- Closes the idler end of a linear module, takes the belt's tension and turns the dust strip down.
- All in mm, from outer face y 0, mid-width and underside z 0.
- The block behind starts at y 12: 65 wide, with a pocket 41 × 50, corners 7.5, centred at z 32.5. Grooves 8.4 high at the same height, open toward the plate and reaching x ±29.7, let the tension screws through. M4 screws at x ±26.5, z 21.5 and 43.5.
- Two M5 × 50 screws at x ±22, z 32.5 pull the idler's axle, centred at y 46.5, toward the plate: up to 385 N each. They must lock once set.
- A steel strip, 40 × 0.15, arrives at z 64.5 and folds down the outside. A 3 thick clamp, reaching from z 49.5 upward and flush with y 0, holds it with M3 screws at x ±25, z 54.
- The strip must be changeable with the tension left as set.
- Quantity: 300 a year.

The tension screws press this plate onto its block, so the four M4 screws mainly keep it in place. It is milled from 6061-T6 plate and anodised.

A pad 1.5 mm high enters the block's pocket with 0.1 mm of play a side. The M5 heads sink into counterbores 5.5 mm deep. From each flank an M3 set screw, 8.7 mm behind the outer face, reaches the tension screw's plain shank and locks it.

The strip gets its own zone. The upper outside is cut back 3.15 mm, the clamp's 3 mm plus the strip, so the clamp ends flush and presses on the strip. The top edge has an 8 mm radius to fold it over. Below, a channel 40.3 mm wide, down to z 39, keeps the tail central. Its 3.5 mm corners begin at z 42.5, so a square-cut tail must end there or higher. The M3 threads stand beside the strip, which needs no holes. Nothing here touches the tension screws.

The part in OpenSCAD (millimetres):

```openscad
// Tension plate.

$fn = 96;
EPS = 0.01;

WIDTH = 65;
HEIGHT = 65;
PLATE = 12;
SIDE = WIDTH / 2;
AXIS_Z = HEIGHT / 2;
EDGE = 1;
RECESS_Z = HEIGHT - 0.5;
LEAD_IN = 0.5;
ROOM_R = 3.5;                               // inside corners that a 6 mm cutter leaves
CLEAR = [[3, 3.4], [4, 4.5], [5, 5.5]];
CBORE = [[3, 6], [4, 8], [5, 9.5]];
CBORE_DEPTH = [[3, 3.5], [4, 4.5], [5, 5.5]];
TENSION_X = 22;
LOCK_Y = 8.7;
// the block's pocket, which the pad enters
POCKET_W = 41;
POCKET_H = 50;
POCKET_R = 7.5;
PLATE_SCREW_X = 26.5;
PLATE_SCREW_DZ = 11;
PAD_T = 1.5;
PAD_PLAY = 0.1;
STRIP_W = 40;
STRIP_T = 0.15;
STRIP_FOLD_R = 8;
ANGLE_T = 3;
ANGLE_SCREW_X = 25;
ANGLE_SCREW_Z = 54;
REBATE = ANGLE_T + STRIP_T;
REBATE_Z = 49;
TAIL_ROOM_W = STRIP_W + 0.3;
TAIL_ROOM_Z = 39;
BOTH = [-1, 1];

module rounded_rectangle(w, h, r) {
    offset(r = r) square([w - 2 * r, h - 2 * r], center = true);
}

// A flat-bottomed hole, down from the origin.
module round_hole(d, depth) {
    translate([0, 0, -depth]) cylinder(d = d, h = depth + EPS);
}

// A clearance hole, counterbored for a cap screw.
module screw_hole(m, through) {
    round_hole(lookup(m, CLEAR), through);
    round_hole(lookup(m, CBORE), lookup(m, CBORE_DEPTH));
}

module outline() {
    hull() {
        translate([-SIDE + EDGE, 0]) square([WIDTH - 2 * EDGE, RECESS_Z]);
        translate([-SIDE, EDGE]) square([WIDTH, RECESS_Z - 2 * EDGE]);
    }
}

module pad() {
    w = POCKET_W - 2 * PAD_PLAY;
    h = POCKET_H - 2 * PAD_PLAY;
    hull() {
        translate([0, 0, -EPS])
            linear_extrude(PAD_T - LEAD_IN + EPS)
                rounded_rectangle(w, h, POCKET_R);
        linear_extrude(PAD_T)
            rounded_rectangle(w - 2 * LEAD_IN, h - 2 * LEAD_IN, POCKET_R - LEAD_IN);
    }
}

module rebate() {
    polygon(concat(
        [[-EPS, REBATE_Z], [REBATE, REBATE_Z]],
        [for (a = [0 : 360 / $fn : 90])
            [REBATE + STRIP_FOLD_R * (1 - cos(a)), RECESS_Z - STRIP_FOLD_R * (1 - sin(a))]],
        [[REBATE + STRIP_FOLD_R, HEIGHT], [-EPS, HEIGHT]]
    ));
}

// y runs from the outer face to the block. A pad pilots in the block's pocket;
// the cover strip runs over the top and down the outside.
module end_plate() {
    difference() {
        union() {
            translate([0, PLATE, 0]) rotate([90, 0, 0]) linear_extrude(PLATE) outline();
            translate([0, PLATE, AXIS_Z]) rotate([-90, 0, 0]) pad();
        }
        // The strip clamp's rebate with the round that the strip is drawn over, and a channel that centres its tail
        rotate([90, 0, 90])
            linear_extrude(WIDTH + 2 * EPS, center = true) rebate();
        translate([0, REBATE, REBATE_Z]) rotate([90, 0, 0])
            linear_extrude(REBATE + EPS)
                rounded_rectangle(TAIL_ROOM_W, 2 * (REBATE_Z - TAIL_ROOM_Z), ROOM_R);
        for (i = BOTH)
            translate([i * ANGLE_SCREW_X, 0, ANGLE_SCREW_Z]) rotate([90, 0, 0])
                round_hole(3, PLATE + EPS);
        for (k = BOTH, i = BOTH)
            translate([i * PLATE_SCREW_X, 0, AXIS_Z + k * PLATE_SCREW_DZ]) rotate([90, 0, 0])
                screw_hole(4, PLATE + EPS);
    }
}

difference() {
    end_plate();
    for (i = BOTH) {
        translate([i * TENSION_X, 0, AXIS_Z]) rotate([90, 0, 0])
            screw_hole(5, PLATE + PAD_T + EPS);
        translate([i * SIDE, LOCK_Y, AXIS_Z]) rotate([0, i * 90, 0])
            round_hole(3, SIDE - TENSION_X);
    }
}
```
